- Joins a hip drive to the back of a walking exoskeleton and sets the hip width. The same piece serves both sides, turned over. 100 a year.
- Datum: the wearer's middle plane and the hip axis; sizes at the narrowest setting.
- At the side: a hip block lies against its outer face, 205 mm from the middle. Four M6 screws at 40 and 68 mm behind the axis, 11 mm above and below centre. The block's lips are 40.6 mm apart.
- At the back: it slides sideways in a channel 40.3 mm high and 15.3 mm deep, whose front wall is 148 mm behind the axis.
- It moves out by 70 mm in 10 mm steps, locked from behind by a 5.5 mm dog, 4.25 mm long, 98 mm from the middle.
- An M5 stop screw enters from behind, 12 mm from the middle; an M4 cable clip sits on the outer face, 100 mm behind the axis.
- The opposite arm ends 2 mm short of the middle.
- Load: 100 N m about the hip axis.

Channel and lips call for a 15 × 40 mm section, so I start from flat bar and bend it once, instead of milling most of a large plate away. 6061 can be bent soft on an inside radius of 37.5 mm, then solution treated, quenched and aged to T6. The holes are drilled in a jig after that, so the bend's spread doesn't move them.

Along the side the torque bends the bar on edge. At the rear pair of M6 holes that makes 100,000 / 2,880 mm³ = 35 MPa. Across the back it twists it, with about 43 MPa of shear. A hole can raise that up to fourfold, to about 170 MPa, against a yield of 240.

Eight index holes, 5.7 mm wide and 5.25 mm deep, run from 98 to 28 mm. They stop short of the front face, so most of the section stays whole. The bar ends 2 mm from the middle, clear of its opposite. All holes lie evenly about mid-height, so the arm can be turned over. Hard anodising takes the sliding.

The model, in CadQuery:

```python
"""Pelvis side arm. x runs outward from the wearer's middle plane, y backward from the hip axis; z = 0 is the arm's mid-height, 118 mm above that axis."""

import cadquery as cq

HIP_X, LINK_STEP = 183, 22  # plane of the thigh tubes; each link lies one step inside the one above
WIDTH_SET = (0, 70)
SET_STEP = 10


def settings(span):
    return range(span[0], span[1] + 1, SET_STEP)


DOG_L = 4.25
INDEX_HOLE_D = 5.7
POST_X = HIP_X + LINK_STEP
BLOCK_SCREWS = [(y, z) for y in (40, 68) for z in (-11, 11)]
BAR_T, BAR_H, BAR_R, BAR_START, BAR_END, BAR_STOP_X = 15, 40, 45, 30, 2, 12
BACK_Y = 148
BEAM_KNOB_X = 98
CLIP_Y = 100

# centre of the bend; BAR_R is the radius at mid-thickness
BEND_X = POST_X - BAR_T / 2 - BAR_R
BEND_Y = BACK_Y + BAR_T / 2 - BAR_R

SIDE = cq.Workplane("YZ", origin=(POST_X, 0, 0))  # local coordinates are (y, z)
BACK = cq.Workplane("ZX", origin=(0, BACK_Y + BAR_T, 0))  # local coordinates are (z, x)
WIDTH_HOLES = [(0, BEAM_KNOB_X - x) for x in settings(WIDTH_SET)]

result = (
    cq.Workplane("XY")
    .moveTo(POST_X, BAR_START)
    .lineTo(POST_X, BEND_Y)
    .tangentArcPoint((BEND_X, BACK_Y + BAR_T), relative=False)
    .lineTo(BAR_END, BACK_Y + BAR_T)
    .lineTo(BAR_END, BACK_Y)
    .lineTo(BEND_X, BACK_Y)
    .tangentArcPoint((POST_X - BAR_T, BEND_Y), relative=False)
    .lineTo(POST_X - BAR_T, BAR_START)
    .close()
    .extrude(BAR_H / 2, both=True)
    .copyWorkplane(SIDE)
    .pushPoints(BLOCK_SCREWS)
    .hole(6, BAR_T)
    .copyWorkplane(SIDE)
    .pushPoints([(CLIP_Y, 0)])
    .hole(4, BAR_T)
    .copyWorkplane(BACK)
    .pushPoints([(0, BAR_STOP_X)])
    .hole(5, BAR_T)
    .copyWorkplane(BACK)
    .pushPoints(WIDTH_HOLES)
    .hole(INDEX_HOLE_D, DOG_L + 1)
)
```
